At the top of the robot's lower arm is a round hub, open on its outer side so that a fitter can reach the joint screws and the cables behind them. It needs a lid.

The hub's machined face is about 202 mm across with a 160 mm opening in it. Six M5 threads, 10 mm deep, sit evenly on a 178 mm circle. No cable passes through here and nothing leans on the lid, but it swings about with the arm and must keep dust and splashes out with sealant under it. It comes off for service. Quantity: 300 a year.

Nothing loads this lid but its own weight, so a flat disc is enough. It is laser-cut from 3 mm S235, deburred and powder coated. At that thickness it stays flat between screws about 89 mm apart, and the bead of sealant isn't pumped open.

The disc is 194 mm across. That covers the opening with 17 mm of land all round for sealant, and keeps the edge about 4 mm inside the hub's rim, where it won't catch. Six 5.5 mm holes on the 178 mm circle leave just over 5 mm of metal to the edge. They are evenly spaced, so the lid fits in any of six positions. There are no other holes to seal.

CAD program (build123d, mm):

```python
"""Elbow cover."""

import math
from build123d import *

def polar(radius, angle, centre=(0, 0)):
    return (centre[0] + radius * math.cos(math.radians(angle)), centre[1] + radius * math.sin(math.radians(angle)))


def circle_of(count, diameter, first=0, centre=(0, 0)):
    return [polar(diameter / 2, first + 360 * k / count, centre) for k in range(count)]


COVER_SHEET = 3
CLEAR = {3: 3.4, 4: 4.5, 5: 5.5, 6: 6.6, 8: 9, 10: 11, 12: 13.5, 16: 17.5}
HUB_COVER = 194
HUB_COVER_CIRCLE = 178


def plate(face, thickness, *holes):
    """A flat piece from z = 0; holes are (points, diameter)."""
    with BuildPart() as piece:
        with BuildSketch():
            add(face)
            for points, d in holes:
                with Locations(*points):
                    Circle(d / 2, mode=Mode.SUBTRACT)
        extrude(amount=thickness)
    return piece.part


def disc(d):
    return Face(Wire.make_circle(d / 2))


result = plate(disc(HUB_COVER), COVER_SHEET, (circle_of(6, HUB_COVER_CIRCLE), CLEAR[5]))
```
